We need the push rod of an electric cylinder with 200 mm of stroke. It joins a piston to an end fitting and moves, without turning, over a ball screw that spins in place.

Datum: the piston's shoulder, cylinder closed.
- Piston and end fitting each enter the rod with an M28 × 1.5 plug, 23 mm long, and seat on the rod's end face.
- The screw's tip ends at 251 mm. Its guide is 25.1 mm wide and must stay in a plain bore.
- The rod runs in a 38 mm bronze bush and a wiper. The cylinder's front face is at 246 mm.
- A spanner must reach the rod when the cylinder is closed.

Thrust is up to 13.8 kN both ways, at 333 mm/s, in dusty halls. 900 a year.

The screw has to disappear into the rod, so this is a tube: C45, turned at both ends, ground to 37.9 mm and hard-chromed. Chrome stands up to the dust the wiper doesn't catch.

The bore is 25.4 mm, a running fit for the 25.1 mm guide. Both ends have the same M28 × 1.5 thread, 23.5 mm long with a run-out groove, so the plugs can draw up to their shoulders.

The length is 287 mm. The upper plug then ends at 264, which leaves 13 mm over the screw's tip.

Two flats, 34 mm across and 12 mm long, sit at the top. They start at 275 mm, 29 mm outside the closed cylinder, and never reach the wiper.

The tube is thinnest at these flats, where it has about 470 mm² over the thread. There 13.8 kN gives 29 MPa. The size comes from the screw inside, not from strength.

The part in CadQuery (millimetres):

```python
"""Rod."""

import cadquery as cq

EDGE = 0.5
ROD_D, ROD_PLAY, ROD_L, ROD_AF, ROD_FLAT_L = 38, 0.1, 287, 34, 12
ROD_BORE = 25.4
ROD_THREAD_D = 28
ROD_THREAD_L = 23.5
ROD_RELIEF_D = 28.5
RELIEF_W = 3

ROD_R = (ROD_D - ROD_PLAY) / 2
ROD_SOCKET = [
    (ROD_BORE / 2, ROD_THREAD_L + RELIEF_W),
    (ROD_RELIEF_D / 2, ROD_THREAD_L + RELIEF_W),
    (ROD_RELIEF_D / 2, ROD_THREAD_L),
    (ROD_THREAD_D / 2, ROD_THREAD_L),
    (ROD_THREAD_D / 2, 0),
    (ROD_R, 0),
]
ROD = ROD_SOCKET + [(r, ROD_L - z) for r, z in ROD_SOCKET[::-1]]

rod = (
    cq.Workplane("XZ")
    .polyline(ROD)
    .close()
    .revolve(360, (0, 0), (0, 1))
    .faces("<Z or >Z")
    .edges(cq.selectors.RadiusNthSelector(0))
    .chamfer(0.3)
    .faces("<Z or >Z")
    .edges(cq.selectors.RadiusNthSelector(-1))
    .chamfer(EDGE)
)

# spanner flats
flats = (
    cq.Workplane("XY", origin=(0, 0, ROD_L - ROD_FLAT_L))
    .pushPoints([(0, side * (ROD_AF + ROD_D) / 2) for side in (-1, 1)])
    .rect(ROD_D, ROD_D)
    .extrude(ROD_FLAT_L)
)

result = rod.cut(flats)
```
